Background: a hospital robot needs its running gear covered at the front, from the floor plate up to an open slot through which laser scanners look. Origin: on the floor, midway between the drive wheels.

Requirements:
- Stand on the floor plate, whose top is at 40 mm. The plate is 550 mm wide; its front edge is an arc of 1,400 mm radius reaching 375 mm ahead, with 140 mm corners.
- End 180 mm ahead of the origin, where the rear cover begins, with a seam of about 1 mm.
- Stay below the slot, which starts at 166 mm, and close the slot's floor back to a wall with its lower edge at 167 mm. Its face is 272 mm ahead between 208 mm left and 104 mm right; it runs straight back on the left, and at 45° on the right.
- Clear the castors, which sweep 72 mm round points 182 mm to each side and 255 mm ahead, up to 100 mm high.
- Take knocks from shoes and mops, and wiping with disinfectant.
- Rest on four separate lugs, bonded inside the wall and each held by an M4 screw from below through the floor plate: two at the front, 50 mm to each side of the middle, and one on each side, 205 mm ahead.
- Come off forward for service, once these screws are out.
- 400 a year.

A cover this wide, at 400 a year, suits thermoforming: one raised tool and a router to trim the edges. I use 3 mm ASA in a dark colour right through, so scuffs show less than on paint.

The wall follows the floor plate's outline, 1.5 mm inside it, so the metal edge meets obstacles first. It leans in by 3.2°, which lets the sheet release from the tool. The lower edge is trimmed 0.5 mm above the plate, to keep it from rubbing; the lugs stand on the plate and carry the cover.

At 166 mm the wall turns inward over a 12 mm radius, easy for the sheet to follow, and becomes a ledge. This ledge is the slot's floor. It runs 4 mm past the face of the wall behind it, so no gap shows, and it stiffens the long front against knocks. The rear edge is cut square, half a millimetre short of the seam's middle.

CAD program (CadQuery, mm):

```python
"""Front skirt."""

import math
import cadquery as cq

LENGTH = 750
WIDTH = 550
FLOOR_Z, FLOOR_T = 32, 8
FLOOR_TOP = FLOOR_Z + FLOOR_T
SKIRT_TOP = 166
HOUSING_Z = 215
SHELL = 3
LEAN_ANGLE = 3.2
LEAN = math.tan(math.radians(LEAN_ANGLE))
FLOOR_PLAN = (WIDTH / 2, LENGTH / 2, LENGTH / 2, 1400, 140, 3000, 36)
SKIRT_INSET, SKIRT_EDGE, SKIRT_SEAM_Y, SKIRT_SEAM = 1.5, 12, -180, 1
WAIST = [(-206, -170), (-104, -272), (208, -272), (208, 197)]
WAIST_Y = 15


def block(x, y, z):
    """A box between two limits on each axis."""
    return (
        cq.Workplane("XY")
        .box(x[1] - x[0], y[1] - y[0], z[1] - z[0], centered=False)
        .translate((x[0], y[0], z[0]))
    )


def plan(sizes, inset=0, lean=0):
    """An outline in plan: bowed ends, straight sides, round corners. Lean moves the walls in and keeps the corners' radii."""
    half, front, rear, front_arc, front_r, rear_arc, rear_r = sizes
    return (
        cq.Sketch()
        .rect(2 * (half - inset - lean), 2 * LENGTH)
        .push([(0, front_arc - front)])
        .circle(front_arc - inset - lean, mode="i")
        .reset()
        .push([(0, rear - rear_arc)])
        .circle(rear_arc - inset - lean, mode="i")
        .reset()
        .vertices(">Y")
        .fillet(rear_r - inset)
        .reset()
        .vertices("<Y")
        .fillet(front_r - inset)
        .reset()
    )


def skirt_body(wall=0):
    """The skirt as one solid, run on below its rim; with a wall, the room inside it."""
    sections = [
        plan(FLOOR_PLAN, SKIRT_INSET + wall, LEAN * (z - FLOOR_TOP)).moved(cq.Location((0, 0, z)))
        for z in (FLOOR_TOP - 10 - wall, SKIRT_TOP - wall)
    ]
    return (
        cq.Workplane("XY")
        .placeSketch(*sections)
        .loft(ruled=True)
        .edges(">Z")
        .fillet(SKIRT_EDGE - wall)
    )


def skirt_opening():
    """The opening in the skirt's ledge, just inside the waist."""
    (x0, y0), (x1, y1), (x2, _), _ = WAIST
    half = [(4 - x2, y0 + 4), (x1 + 2, y1 + 4), (x2 - 4, y1 + 4)]
    points = half + [(-x, 2 * WAIST_Y - y) for x, y in half]
    return cq.Sketch().polygon(points + points[:1]).vertices().fillet(8).reset()


y = (-LENGTH, SKIRT_SEAM_Y - SKIRT_SEAM / 2)

opening = (
    cq.Workplane("XY", origin=(0, 0, SKIRT_TOP))
    .placeSketch(skirt_opening())
    .extrude(2 * SHELL, both=True)
)

result = (
    skirt_body()
    .cut(skirt_body(SHELL))
    .cut(opening)
    .intersect(block((-WIDTH, WIDTH), y, (FLOOR_TOP + SKIRT_SEAM / 2, HOUSING_Z)))
)
```
